For repair, a transformer's cover is lifted by crane with core and coils hanging from it on four threaded rods. This part joins one rod to the cover.

- It sits on the flat underside of the 6 mm mild steel cover. The cover must not be pierced, because it keeps oil in and rain out.
- The rod is M16 and hangs plumb; its top end stands 3 mm below the cover.
- Core, coils and frame weigh up to 900 kg. Assume that two of the four rods carry it all.
- At the tightest place, the edge of a 40 mm port in the cover passes 22.6 mm from the rod's axis. Nuts on the rod need the room from 100 mm below the cover downward.
- It works in mineral oil at up to 100 °C.
- 2,400 a year.

Each rod may have to carry 900 × 9.81/2 = 4,400 N. A plain round boss with an M16 thread takes this without a hole in the cover, so there is nothing to seal.

The boss is 30 mm long. The rod stops 3 mm below the cover and so has 27 mm in the thread, about 1.7 times its diameter.

The diameter is a balance between weld and room. At 32 mm the weld round the rim is 100 mm long and carries 44 N on each millimetre, while 8 mm of metal keep its heat from the thread. Beside the port 6.6 mm remain, enough to lay that weld.

S235 matches the cover and welds without special filler. The piece is cut from round bar, faced, drilled and tapped right through, which is quicker than a blind thread; the cover closes the upper end. Both ends have the same 0.5 mm chamfers, so it cannot be welded on the wrong way round.

CAD program (build123d, mm):

```python
"""Hanger boss."""

from build123d import *

BOSS_D, BOSS_H = 32, 30  # hanger bosses
EDGE = 0.5


def outline(points, plane=Plane.XY):
    """A face through (u, v) corners; a third number rounds that corner, or chamfers it if negative."""
    with BuildSketch() as sketch:
        turn = sum(a[0] * b[1] - b[0] * a[1] for a, b in zip(points, [*points[1:], points[0]]))
        Polygon(*[p[:2] for p in (points if turn > 0 else points[::-1])], align=None)
        for u, v, size in (p for p in points if len(p) == 3):
            (fillet if size > 0 else chamfer)(sketch.vertices().sort_by_distance((u, v, 0))[0], abs(size))
    return plane * sketch.sketch.face()


def half_section(points):
    """The (r, z) section of a round piece."""
    return outline(points, Plane.XZ)


def round_piece(section):
    with BuildPart() as part:
        revolve(half_section(section), Axis.Z)
    return part.part


thread = 16
diameter = BOSS_D
length = BOSS_H

result = round_piece([(thread / 2, 0, -EDGE), (diameter / 2, 0, -EDGE), (diameter / 2, length, -EDGE), (thread / 2, length, -EDGE)])
```
